- Keeps water out of the space between a plastic cowl and a flat aluminium deck, which holds a drone's flight controller. The drone is hosed down daily.
- The cowl's foot is a closed rim with a 2.2 mm wall, 119 mm long. Its outer half-width is 91 mm at the front, 99 mm after 60 mm, and 103.5 mm at the back.
- Four screw lugs stand on the deck and hold the rim 1.4 mm above it. They stand at least 3 mm outside the rim.
- The cowl comes off for service and goes back on the same seal.
- 3,000 a year.

With the gap held at 1.4 mm by the lugs, the seal only has to be soft and a little thicker. Closed-cell foam, 2 mm thick, is squeezed by 30%. That takes up an uneven rim without bowing the plastic between its four screws.

The ring is 4.5 mm wide under a 2.2 mm wall, so the rim still lands on foam if the cowl sits a millimetre off. It follows the rim's outline along the sides and stands 1 mm proud at front and back, still clear of the lugs. With no foam to spare outside the rim along the sides, a millimetre sideways leaves only about half of one side's wall on foam, but in an unbroken line.

It is cut in one piece from self-adhesive sheet on a steel-rule die, which is cheap enough for 3,000 a year. One piece has no joints to leak, and the adhesive keeps it on the deck when the cowl is lifted. The inner corners have a 3.5 mm radius.

CAD program (build123d, mm):

```python
"""Cowl gasket. z = 0 is the deck's face and -y points to the front; the rim's front edge lies at y = -365."""

from build123d import *

GASKET_W = 4.5
GASKET_T = 2
COWL_ROWS = [(-366, 59, 361, 90, 326, 91), (-305, 56, 388, 97, 342, 99), (-240, 51, 410, 102, 349, 104)]
HOOD_BACK = -247


def outline(points, r=0):
    with BuildSketch() as sketch:
        Polygon(*points, align=None)
        if r:
            fillet(sketch.vertices(), r)
    return sketch.sketch


def gasket_edges(half):
    """The outer and the inner edge of a gasket, from the corners (x, y, radius) of its +x half, front first."""
    inner = [(x - GASKET_W, min(max(y, half[0][1] + GASKET_W), half[-1][1] - GASKET_W), 3.5) for x, y, _ in half]
    return [[*edge, *((-x, y, r) for x, y, r in reversed(edge))] for edge in (half, inner)]


COWL_FOOT = [(row[-1], min(row[0], HOOD_BACK + 2), 1) for row in COWL_ROWS]
half = COWL_FOOT

outer, inner = (outline([corner[:2] for corner in edge], edge[0][2]) for edge in gasket_edges(half))
with BuildPart() as p:
    extrude(outer - inner, GASKET_T)

result = p.part
```
